- This cover closes a service hatch in the side of a robot's cast base. It also carries the battery board, so that both come out together.
- Datum: hatch centre, x across, y up.
- Hatch: an opening 40 x 68 in a milled recess 60 x 92, all corners of radius 10. A 1 mm rubber gasket lies between.
- Threads in the base: four M4, at x = ±13, y = ±40.
- Board: 38 x 64, behind the cover on four M3 standoffs at x = ±14.5, y = ±27.5. Each standoff has a threaded stud 3 mm long.
- Load: gasket pressure and a board of a few dozen grams.
- Outdoor-grade sealing, IP65; the cover is opened to change the cell.
- Quantity: 600 a year.

Nothing here needs a form, so the cover is a flat plate, laser-cut from S235 and painted. A cast or pressed cover would need tooling and gain nothing.

The outline is 58 x 90 with corners of radius 10, which leaves 1 mm all round in the recess. Four 4.5 mm holes take the M4 screws.

The thickness comes from the standoffs. Their studs are 3 mm long, and at 3.42 mm the plate takes the whole stud without its tip showing outside. It also gives each stud six turns of thread, so no nuts or welded studs are needed. The four holes are tapped right through, which is simpler than a blind thread in thin plate; threadlocker on the studs has to seal them.

Between screws 80 mm apart the plate bows a little. At the screws the gasket is squeezed by 0.2 mm. Solid rubber is too stiff for this plate. It keeps its volume, and friction hinders a strip 9 mm wide and 1 mm thick from spreading: even at 50 Shore A, with a modulus of 2.2 N/mm², it can act like one of 4/3 x 2.2 x (1 + 0.64 x 4.5²) = 41 N/mm², where 4.5 is half the width over the thickness. Already at 20 N/mm² the full load would bow the plate by 0.95 mm; since the gasket eases where the plate lifts, it is about 0.2 mm, the whole squeeze. Midway along the long sides nothing would then be pressed, and IP65 would be missed.

The gasket must therefore be of soft closed-cell rubber, which pushes back with no more than 0.1 N/mm² at this squeeze. That is 1.8 N per mm of length on the two long sides, each 9 mm wide, and the plate bows by 5 x 1.8 x 80⁴ / (384 x 210000 x 193) = 0.02 mm. So the long sides are pressed too, midway nearly as much as at the screws.

The model, in FreeCAD:

```python
"""Battery cover."""

import FreeCAD as App
import Part
from FreeCAD import Vector

CLEAR = {3: 3.4, 4: 4.5, 5: 5.5, 6: 6.6, 8: 9, 10: 11, 12: 13.5, 16: 18}


def corners_of(width, height):
    return [(i * width / 2, j * height / 2) for i in (-1, 1) for j in (-1, 1)]


def drill(points, d, thick):
    """Round cutters that go right through a plate standing on z = 0."""
    return [Part.makeCylinder(d / 2, thick + 2, Vector(x, y, -1)) for x, y in points]


PLATE = 3.42
HATCH = (58, 90)
HATCH_POINTS = corners_of(26, 80)
BOARD_POINTS = corners_of(29, 55)

# M3 tapped right through, at the thread's nominal diameter
STANDOFF_HOLES = drill(BOARD_POINTS, 3, PLATE)


def hatch_flat():
    width, height = HATCH
    box = Part.makeBox(width, height, PLATE, Vector(-width / 2, -height / 2, 0))
    upright = [e for e in box.Edges if e.BoundBox.ZLength > PLATE / 2]
    return box.makeFillet(10, upright)


result = hatch_flat().cut(drill(HATCH_POINTS, CLEAR[4], PLATE) + STANDOFF_HOLES)
Part.show(result)
```
